In a cart's three-stage reducer this shaft takes 400 N m from the second stage and passes it to the last at 67 rpm; starting doubles the torque, in both directions. Positions count from the case's middle, positive toward the motor. Ball bearings 40 x 90 x 23 have their inner faces at -92 and +92 mm. A right-hand helical gear wheel with a 45 mm bore, a 14 x 9 x 40 key and an 83 mm pitch radius sits from -84 to -38 mm, with a loose spacer between it and its bearing. At 0 the shaft drives a 66-tooth wheel, module 3, 64 mm wide, 130 mm away, at 3.67:1. Everything runs in oil. Forty are needed a year.

The ratio asks for 18 teeth. Such a pinion has a root of only 48 mm, too little to bore out for a shaft and key, so I cut it from the shaft itself. It is 76 mm wide, 6 mm more than its wheel on each side.

Its end face is the shoulder for the gear wheel. The neighbouring diameters of 45 and 47 mm lie below the tooth roots, so the hob runs out freely.

The last mesh pushes with 15.3 kN at mid-span. Even with the other gear's force and both end thrusts added in the same direction, root and keyed seat stay below 100 MPa in bending, and below twice that at starting. The teeth are right-handed like the gear wheel's, so the two thrusts oppose each other.

I choose 16MnCr5, case-hardened, for hard flanks on a tough core. The gear's seat is ground 0.04 mm over size, so the press fit shares the torque with the key.

The part in build123d (millimetres):

```python
"""Third shaft."""

import math
from build123d import *

THIRD_KEY = (14, 9, 40, 5.5, 3.8)
K6 = 0.01
FIRST_STAGE = (1.5, 18, 90, 83, 58, 32, 28, 1)
SECOND_STAGE = (2, 18, 81, 101, -61, 50, 46, -1)
LAST_STAGE = (3, 18, 66, 130, 0, 76, 64, 1)
PRESSURE_ANGLE, BACKLASH = 20, 0.2  # each tooth is this much thinner
THIRD_BEARING = (40, 90, 23)
THIRD_SEAT = 45
SHOULDER_Z = 92


def tan(degrees):
    return math.tan(math.radians(degrees))


def turned(profile):
    """A round piece from its (radius, z) outline."""
    with BuildPart() as part:
        with BuildSketch(Plane.XZ):
            Polygon(*profile, align=None)
        revolve(axis=Axis.Z)
    return part.part


def shaft_profile(start, steps):
    """Outline of a stepped shaft; a step is (diameter, z of its end, lead-in chamfer)."""
    points, sizes = [(0, start)], [0, *[step[0] for step in steps], 0]
    for k, (d, end, edge) in enumerate(steps):
        r = d / 2
        points += [(r - edge, start), (r, start + edge)] if edge and d > sizes[k] else [(r, start)]
        points += [(r, end - edge), (r - edge, end)] if edge and d > sizes[k + 2] else [(r, end)]
        start = end
    return [*points, (0, start)]


def shaft_keyway(key, diameter, z):
    """The room of a closed keyway on the +X side of a shaft."""
    with BuildPart() as room:
        with BuildSketch(Plane.YZ.offset(diameter / 2 - key[3])):
            with Locations((0, z)):
                SlotOverall(key[2], key[0], rotation=90)
        extrude(amount=key[1])
    return room.part


def shaft(start, steps, keyways):
    with BuildPart() as part:
        add(turned(shaft_profile(start, steps)))
        for keyway in keyways:
            add(shaft_keyway(*keyway), mode=Mode.SUBTRACT)
    return part.part


def helix_angle(stage):
    return math.degrees(math.acos(stage[0] * (stage[1] + stage[2]) / 2 / stage[3]))


def gear_sizes(stage, pinion):
    """Teeth, pitch radius, width and helix angle (right-handed if positive) of a stage's pinion or wheel."""
    teeth = stage[1] if pinion else stage[2]
    return teeth, stage[3] * teeth / (stage[1] + stage[2]), stage[5] if pinion else stage[6], helix_angle(stage) * stage[7] * (1 if pinion else -1)


def tip_diameter(stage, pinion):
    return 2 * (gear_sizes(stage, pinion)[1] + stage[0])


def twist(stage, pinion):
    """Degrees by which the teeth wind over the gear's width."""
    _, pitch, width, helix = gear_sizes(stage, pinion)
    return math.degrees(width * tan(helix) / pitch)


def helical_teeth(stage, pinion):
    """A toothed cylinder about the middle of its mesh; a tooth starts on +X at its lower end."""
    teeth, pitch, width, helix = gear_sizes(stage, pinion)
    pressure = math.atan(tan(PRESSURE_ANGLE) / math.cos(math.radians(helix)))
    base, tip, root = pitch * math.cos(pressure), pitch + stage[0], pitch - 1.25 * stage[0]

    def flank(r, side, turn=0):
        roll = math.acos(min(base / r, 1))
        half = (math.pi / teeth - BACKLASH / pitch) / 2 + math.tan(pressure) - pressure - math.tan(roll) + roll
        return r * math.cos(turn + side * half), r * math.sin(turn + side * half)

    radii = [root, (root + pitch) / 2, pitch, (pitch + tip) / 2, tip]
    with BuildLine() as tooth:
        Spline([flank(r, -1) for r in radii])
        RadiusArc(flank(tip, -1), flank(tip, 1), -tip)
        Spline([flank(r, 1) for r in reversed(radii)])
        RadiusArc(flank(root, 1), flank(root, -1, 2 * math.pi / teeth), -root)
    low = stage[4] - width / 2
    section = Face(Wire([Pos(0, 0, low) * Rot(0, 0, 360 * k / teeth) * edge for k in range(teeth) for edge in tooth.edges()]))
    return Solid.extrude_linear_with_rotation(section, (0, 0, low), (0, 0, width), twist(stage, pinion))


def mesh_ends(stage, pinion):
    half = gear_sizes(stage, pinion)[2] / 2
    return stage[4] - half, stage[4] + half


def pinion_step(stage):
    return tip_diameter(stage, True), mesh_ends(stage, True)[1], 0


PINION_1, PINION_2, PINION_3 = (mesh_ends(stage, True) for stage in (FIRST_STAGE, SECOND_STAGE, LAST_STAGE))
GEAR_1, GEAR_2, GEAR_3 = (mesh_ends(stage, False) for stage in (FIRST_STAGE, SECOND_STAGE, LAST_STAGE))
THIRD_SHAFT = (-SHOULDER_Z - THIRD_BEARING[2],
               [(THIRD_BEARING[0] + K6, GEAR_2[0] + 1, 0.5), (THIRD_SEAT + 0.04, PINION_3[0], 0.5), pinion_step(LAST_STAGE), (47, SHOULDER_Z, 0.5),
                (THIRD_BEARING[0] + K6, SHOULDER_Z + THIRD_BEARING[2], 0.5)],
               [(THIRD_KEY, THIRD_SEAT, SECOND_STAGE[4])])


def pinion_shaft(stage, start, steps, keyways):
    """The pinion is cut from the shaft itself."""
    with BuildPart() as part:
        add(shaft(start, steps, keyways))
        with Locations((0, 0, stage[4])):
            Cylinder(tip_diameter(stage, True), stage[5], mode=Mode.SUBTRACT)
        add(helical_teeth(stage, True))
    return part.part


result = pinion_shaft(LAST_STAGE, *THIRD_SHAFT)
```
